A robot hand carries a phone that films its fingers. Design the holder: 6,000 a year, indoors, in any attitude.

The phone is 138 x 72 x 10 mm with 10 mm corner radii and weighs 0.2 kg. From the tool face's centre, z points to the fingers. The phone's length lies along x. The middle of its lower back edge is at x −67, y 33, z 8, and its width runs outward along y, tilted 18° toward z. Its camera side faces the fingers; the cameras start 33 mm above the lower edge.

A USB-C plug with a 12 x 6.4 mm grip enters the middle of the end at −x. A 2 mm foam pad behind the phone takes up play. The hand offers a flat face at y 25 with two M4 threads at x −29 and −8, z 7.5. Another bracket stands above z 36 and reaches out to y 52. The phone goes in and out by hand.

The phone should click in without tools and keep its cameras free. A moulded tray with springy end arms does this, and polycarbonate bends without cracking.

The arms reach 4 mm past the start of the phone's upper corners. There each hooks over it by about 0.8 mm, which holds it in any attitude. A front lip covers the lower 26 mm and ends 7 mm below the cameras. Behind, a lip 100 mm wide leaves a 1.3 mm gap; the 2 mm foam squeezed into it stops rattle.

The plug gets a 14 x 8.4 mm window, 1 mm clear of its grip on every side. The foot is cut to the hand's flat face, cored out to keep the walls even, and has a 2.5 mm seat under the two M4 screws. The core stops short of the +x end. There the arm's own hollow runs on down into the foot, 5.5 mm wide, and leaves walls of 2.2 to 2.5 mm on either side and at the hand's face. Without it, a lump 10.5 mm wide and up to 7.7 mm thick would remain, which would sink or hold voids.

Walls have 0.6° of draft. Side cores form the slot between the lips and the plug's window. The two screw holes are drilled afterwards.

CAD program (CadQuery, mm):

```python
"""Phone cradle."""

import math

import cadquery as cq

CLEAR = {2: 2.4, 3: 3.4, 4: 4.5, 5: 5.5, 6: 6.6}
HEAD = {2: 3.8, 3: 5.5, 4: 7, 5: 8.5, 6: 10}  # ISO 4762
CASE_DEEP = 21
CASE_PLATE = 4
MOULD_DRAFT = 0.6
CORE_REACH = 70
PHONE, PHONE_CORNER, PHONE_AT, PHONE_TILT = (138, 72, 10), 10, (-67, 33, 8), 18
PHONE_WINDOW = (14, 8.4, 2)
PHONE_PAD_GAP = 1.3
CRADLE_ENDS, CRADLE_LIP, CRADLE_WALL, CRADLE_SCREWS, CRADLE_SEAT, CRADLE_BACK = (4, 12), 26, 3, [(-29, 7.5), (-8, 7.5)], 2.5, 100

FRONT = CASE_DEEP + CASE_PLATE
PHONE_PLACE = cq.Location(PHONE_AT, (1, 0, 0), PHONE_TILT) * cq.Location((0, PHONE[1] / 2, 0))
CRADLE_UNDER = CRADLE_WALL + PHONE_PAD_GAP


def behind(y):
    """All the room beyond the upright plane at y, in the phone's frame."""
    block = cq.Workplane("XZ", origin=(0, y, 0)).rect(1000, 1000).extrude(-500)
    return cq.Workplane(obj=block.val().moved(PHONE_PLACE.inverse))


def widening(profile, plane, amount):
    """The sketch extruded from the plane, growing by the mould's draft on its way."""
    spread = abs(amount) * math.tan(math.radians(MOULD_DRAFT))
    solids = []
    for face in profile:
        near = face.outerWire()
        far = near.offset2D(spread, "intersection")[0].moved(cq.Location((0, 0, amount)))
        solids.append(cq.Solid.makeLoft([near, far]))
    return cq.Workplane(obj=cq.Compound.makeCompound(solids).moved(cq.Location(plane)))


def cradle_outside():
    """In the phone's frame. Its two arms snap round the phone's upper corners."""
    length, width, thick = PHONE
    return (
        cq.Workplane("XY", origin=(0, 0, -CRADLE_UNDER))
        .center((CRADLE_ENDS[1] - CRADLE_ENDS[0]) / 2, -width / 2 - PHONE_CORNER + 4)
        .rect(length + sum(CRADLE_ENDS), 2 * width)
        .extrude(CRADLE_UNDER + thick + CRADLE_WALL + 1, taper=MOULD_DRAFT)
        .intersect(behind(FRONT))
    )


def cradle_hollows():
    """The room that is open to the back, the window in the front, the slot between the two lips, and the way in for the plug."""
    length, width, thick = PHONE
    top = cq.Plane.XY(origin=(0, 0, thick + 0.1))
    deep = -thick - CRADLE_UNDER - 0.1

    bed = (
        cq.Sketch()
        .rect(length + 0.1, width + 0.1)
        .vertices()
        .fillet(PHONE_CORNER)
        .reset()
        .push([(0, CRADLE_LIP - width - 1)])
        .rect(CRADLE_BACK, width, mode="s")
    )
    arm = (
        cq.Sketch()
        .push([((length + CRADLE_ENDS[1]) / 2, -5.5)])
        .rect(CRADLE_ENDS[1] - 5, width - 7)
        .reset()
        .vertices()
        .fillet(1)
        .reset()
        # the arm's hollow runs on down into the foot
        .push([(length / 2 + CRADLE_ENDS[1] - 2.5 - (CRADLE_ENDS[1] - 6.5) / 2, -width / 2 - 5)])
        .rect(CRADLE_ENDS[1] - 6.5, 10)
        .clean()
    )
    corners = (
        cq.Sketch()
        .push([(side * (length / 2 - 1), -width / 2 - 2.5) for side in (1, -1)])
        .rect(4.5, 8)
        .reset()
        .vertices()
        .fillet(2)
    )
    foot = (
        cq.Sketch()
        .push([(x - PHONE_AT[0], -width / 2) for x, _ in CRADLE_SCREWS])
        .rect(HEAD[4] + 1, width)
        .reset()
        .push([(0, -width / 2 - 7.5)])  # the foot is cored out
        .rect(length + 3, 10)
        .clean()
    )
    room = (
        widening(bed, top, deep)
        .union(widening(arm, top, deep))
        .union(widening(corners, top, deep))
        .union(widening(foot, cq.Plane.XY(origin=(0, 0, thick - 3.5)), -thick - PHONE_PAD_GAP))
        .intersect(behind(FRONT + CRADLE_SEAT))
    )

    window = widening(
        cq.Sketch().push([(0, CRADLE_LIP)]).rect(length - 4, width),
        top,
        2 * CRADLE_WALL,
    )
    slot = widening(
        cq.Sketch().push([(0, (thick - PHONE_PAD_GAP) / 2)]).rect(CRADLE_BACK + 2, thick + PHONE_PAD_GAP),
        cq.Plane.XZ(origin=(0, -width / 2, 0)),
        -2 * width,
    )
    way_in = widening(
        cq.Sketch().rect(*PHONE_WINDOW[:2]).vertices().fillet(PHONE_WINDOW[2]),
        cq.Plane((1 - length / 2, 0, thick / 2), (0, 1, 0), (-1, 0, 0)),
        CORE_REACH,
    )
    return [room, window, slot, way_in]


cradle = cradle_outside()
for hollow in cradle_hollows():
    cradle = cradle.cut(hollow)

screws = (
    cq.Workplane("XZ", origin=(0, FRONT, 0))
    .pushPoints(CRADLE_SCREWS)
    .circle(CLEAR[4] / 2)
    .extrude(CRADLE_SEAT, both=True)
)

result = cq.Workplane(obj=cradle.val().moved(PHONE_PLACE)).cut(screws)
```
